Please design the clockwise propeller (seen from above) for a six-rotor indoor teaching drone. Three of the six rotors use it, so 9,000 are needed a year.

The rotor axes stand 150 mm apart. On its outer side each rotor has a guard, 75.5 mm from the axis at the height of the blades. Hovering loaded takes 0.34 N of thrust per rotor. At full throttle the drive offers 5 mN·m at 5,700 rpm, and we hope for 0.49 N there; a fresh battery reaches 6,300 rpm and 0.6 N.

It sits on a spigot 1.5 mm high, 4.4 mm round with two flats 3.4 mm apart. A 1.7 mm screw, 5 mm long with a head 3.2 mm wide and 1.4 mm high, goes down into the spigot. Motor leads lie 7.6 mm below the spigot's foot, close to the axis. Blades will hit walls and fingers, and pupils change them.

A large slow propeller needs the least power, so I go to 135 mm, which leaves 15 mm to the next one and 8 mm to the guard. Moulded polypropylene bends when it hits something, and it is light.

There are two blades, about 18 mm wide at the root and 13 mm at the tip. They are cambered and twisted from 14° to 10°, because the inner part meets the air more slowly. Thickness goes from 1 to 0.9 mm. They are weakest beside the hub, where they narrow to 12.9 mm. With 0.3 N per blade acting some 44 mm further out, the stress there is about 13 / (12.9 × 1² / 6) = 6 MPa; polypropylene yields at about 30 MPa. The thrust is an estimate; one rotor must be measured before the mould is cut.

The hub is 6.4 mm across. A recess underneath with two flats takes the torque, with 0.1 mm of play. The screw clamps a 1.1 mm web onto the spigot, and its head sinks into the top.

CAD program (build123d, mm):

```python
"""Propeller CW. The origin is on the rotor axis at the top of the hub, 4.2 mm above the spigot's foot."""

import math
from build123d import *

UP = (Align.CENTER, Align.CENTER, Align.MIN)
DRAFT = 0.6
SPIGOT_D, SPIGOT_AF, SPIGOT_H, SPIGOT_PLAY = 4.4, 3.4, 1.5, 0.1  # keys the propeller, so that its screw carries no torque
PROP_HOLE_D = 1.9
PROP_R, PROP_HUB_D, PROP_HUB_H, PROP_RECESS_D, PROP_RECESS = 67.5, 6.4, 4.2, 3.6, 1.6
BLADE_LEADING = ((10, -6), (PROP_R - 1.2, -4.3))
BLADE_TRAILING = ((PROP_R - 1.2, 8.7), (10, 11.7), (2, 6))
BLADE_TIP_R = 3.5
BLADE_ANGLE = (15, 10)  # at root and tip; the crossover at the hub leaves 14 at the root
BLADE_T = (1, 0.9)  # at root and tip
AEROFOIL = ((0, 0.4), (0.02, 0.68), (0.06, 0.85), (0.15, 0.96), (0.3, 1), (0.5, 0.98), (0.7, 0.92), (0.85, 0.83), (0.94, 0.74), (0.98, 0.6), (1, 0.4))  # thickness along the chord; the edges are as fine as the mould fills
BLADE_CAMBER, BLADE_BLEND, BLADE_REACH, BLADE_STEP = 0.016, 7, 70, 5


def taper(height, angle=DRAFT):
    return height * math.tan(math.radians(angle))


def spanwise(x, root, tip):
    return root + (tip - root) * max(abs(x) - BLADE_LEADING[0][0], 0) / (BLADE_LEADING[1][0] - BLADE_LEADING[0][0])


def blade_edges(x):
    """Leading and trailing edge of the blade on +x."""
    return spanwise(x, BLADE_LEADING[0][1], BLADE_LEADING[1][1]), spanwise(x, BLADE_TRAILING[1][1], BLADE_TRAILING[0][1])


def blade_middle(x, y):
    """The cambered middle surface, twisted about x; its slope crosses over at the hub."""
    slope = spanwise(x, *(taper(1, angle) for angle in BLADE_ANGLE)) - BLADE_CAMBER * sum(blade_edges(x))
    return -BLADE_T[0] / 2 - BLADE_CAMBER * y**2 - slope * y * math.tanh(x / BLADE_BLEND)


def blade_section(x):
    """Back and face at x, a little wider than the plan. Across the hub the aerofoil of one blade runs over into that of the other."""
    lead, trail = blade_edges(x)
    lead, trail = lead - 0.1, trail + 0.1
    share = (1 + math.sin(math.pi / 2 * max(-1, min(1, x / BLADE_LEADING[0][0])))) / 2
    back, face = [], []
    for (along, full), (other_along, other_full) in zip(AEROFOIL, reversed(AEROFOIL)):
        y = share * (lead + (trail - lead) * along) - (1 - share) * (lead + (trail - lead) * other_along)
        half = spanwise(x, *BLADE_T) * (share * full + (1 - share) * other_full) / 2
        back.append((y, blade_middle(x, y) + half))
        face.append((y, blade_middle(x, y) - half))
    return back, face


def blade_sheet(section, reach=BLADE_REACH):
    """The solid through a row of sections, from tip to tip."""
    with BuildPart() as sheet:
        for x in range(-reach, reach + 1, BLADE_STEP):
            with BuildSketch(Plane.YZ.offset(x)):
                with BuildLine():
                    back, face = (add(Edge.make_spline([Vector(p) for p in side], parameters=list(range(len(side))))).edge() for side in section(x))
                    Line(back @ 0, face @ 0)
                    Line(back @ 1, face @ 1)
                make_face()
        loft()
    return sheet.part


with BuildSketch(Plane.XY.offset(-2 * PROP_HUB_H)) as plan:
    with BuildLine():
        for s in (1, -1):
            turned = lambda points: [(s * x, s * y) for x, y in points]
            Polyline(*turned([(-BLADE_TRAILING[-1][0], -BLADE_TRAILING[-1][1]), *BLADE_LEADING]))
            ThreePointArc(*turned([BLADE_LEADING[-1], (PROP_R, 2), BLADE_TRAILING[0]]))
            Polyline(*turned(BLADE_TRAILING))
    make_face()
    fillet([v for v in plan.vertices() if abs(v.X) > PROP_R / 2], BLADE_TIP_R)
with BuildPart() as prop:
    add(blade_sheet(blade_section))
    extrude(plan.sketch, 3 * PROP_HUB_H, dir=(0, 0, 1), mode=Mode.INTERSECT)
    with Locations((0, 0, -PROP_HUB_H)):
        Cone(PROP_HUB_D / 2 - 0.1, PROP_HUB_D / 2, PROP_HUB_H - 0.8, align=UP)
    with BuildSketch(Plane.XY.offset(-PROP_HUB_H)):
        Circle((SPIGOT_D + SPIGOT_PLAY) / 2)
        Rectangle(2 * SPIGOT_D, SPIGOT_AF + SPIGOT_PLAY, mode=Mode.INTERSECT)
    extrude(amount=SPIGOT_H, mode=Mode.SUBTRACT)  # the screw clamps the web on the spigot
    with Locations((0, 0, 1)):
        CounterBoreHole(PROP_HOLE_D / 2, PROP_RECESS_D / 2, PROP_RECESS + 1)

result = prop.part
```
